From the street side, a key has to reach a lock on the inside of the door. This body carries the turning plug and its pins through the door's 26 mm bore, whose centre lies 4.5 mm above the plug's axis. Depths run from the street face. A 2 mm steel plate inside the lock starts 52 mm back and has a 15.7 mm hole round the plug's axis; two M4×8 screws come through it, 6.8 mm to each side and 10 above that axis. The plug is 12.64 mm across, with a head 13.8 mm across and 1.5 thick, and ends at a cam 56.9 mm back, with 0.1 mm of end float wanted. Five 2.9 mm pins stand above it, 5 to 19.8 mm back at 3.7 mm spacing. Each stack needs 4 mm of driver, about 5 of spring and a 1.5 mm cap. Expect rain, and a 1 kN push on the street face. Volume: 60,000 a year.

Rain and free cutting both point to C360 brass, turned from bar. At 25 mm across it clears the bore by 0.5 mm all round.

The plug's bore, 12.7 mm, sits 4.5 mm below the body's centre. That leaves 10.65 mm above it for driver, spring and cap; on centre there would be 6.15. Below the bore 1.65 mm of wall remains. The five 3 mm chambers are drilled in from the top.

The body ends in a shoulder on the steel plate. A 1 kN push spreads over some 265 mm², under 4 MPa. Two blind M4 threads, 8 mm deep, take 6 mm of screw.

A nose 15.5 mm across goes on through the plate to 56.8 mm, which leaves the cam its 0.1 mm. Its end and the seat of the plug's head, in a 14 mm recess, are finished in one set-up, because together they set the float.

The model, in CadQuery:

```python
"""Outer body."""

from math import radians, tan
import cadquery as cq

CONE = tan(radians(31))  # slope of a 118 degree point
PLATE_LEVEL = 2
TAIL_LEVEL = 11.8
TAIL_T = 2.5
TUMBLER_GAP = 2 * TAIL_T + 0.8
CAM_T = 2
CAM_SEAT = TUMBLER_GAP / 2 + CAM_T
OUTER_D, OUTER_L = 25, 50  # for the standard 26 mm door bore
ECCENTRIC, NOSE_D = 4.5, 15.5
OUTER_SCREWS, BODY_THREAD = [(x, 10) for x in (-6.8, 6.8)], (4, 3.3, 8, 10.5)
BORE = 12.7
PLUG_HEAD_T = 1.5
RECESS_D = 14
END_PLAY = 0.1  # of a plug between its head and its cam; no more than the pins' play, so that the key draws out
BODY_L = OUTER_L + PLATE_LEVEL
OUTER_BORE_L = OUTER_L + TAIL_LEVEL - CAM_SEAT
CHAMBERS = [5 + 3.7 * i for i in range(5)]
CHAMBER_D = 3
CHAMBER_TOP = OUTER_D / 2 + ECCENTRIC


def turned(profile):
    """A round piece from its half section: (radius, z) from the axis back to the axis."""
    return cq.Workplane("XZ").polyline(profile).close().revolve(360, (0, 0), (0, 1))


def blind_thread(d, core, tapped, drilled):
    """The room of a tapped blind hole, from z = 0 upward."""
    return turned([(0, 0), (d / 2, 0), (d / 2, tapped), (core / 2, tapped), (core / 2, drilled), (0, drilled + core / 2 * CONE)])


def cylinder_bores():
    """The plug's bore and the five pin chambers."""
    chambers = (
        cq.Workplane("XZ")
        .pushPoints([(0, -z) for z in CHAMBERS])
        .circle(CHAMBER_D / 2)
        .extrude(-(CHAMBER_TOP + 1))
    )
    return cq.Workplane("XY").circle(BORE / 2).extrude(-OUTER_BORE_L).union(chambers)


body = (
    cq.Workplane("XY")
    .center(0, ECCENTRIC)
    .circle(OUTER_D / 2)
    .extrude(-BODY_L)
    .faces(">Z")
    .edges()
    .chamfer(0.5)
)
nose = (
    cq.Workplane("XY", origin=(0, 0, -BODY_L))
    .circle(NOSE_D / 2)
    .extrude(-(OUTER_BORE_L - END_PLAY - BODY_L))
)
recess = cq.Workplane("XY").circle(RECESS_D / 2).extrude(-PLUG_HEAD_T)
body = body.union(nose).cut(cylinder_bores()).cut(recess)
for x, y in OUTER_SCREWS:
    body = body.cut(blind_thread(*BODY_THREAD).translate((x, y, -BODY_L)))

result = body
```
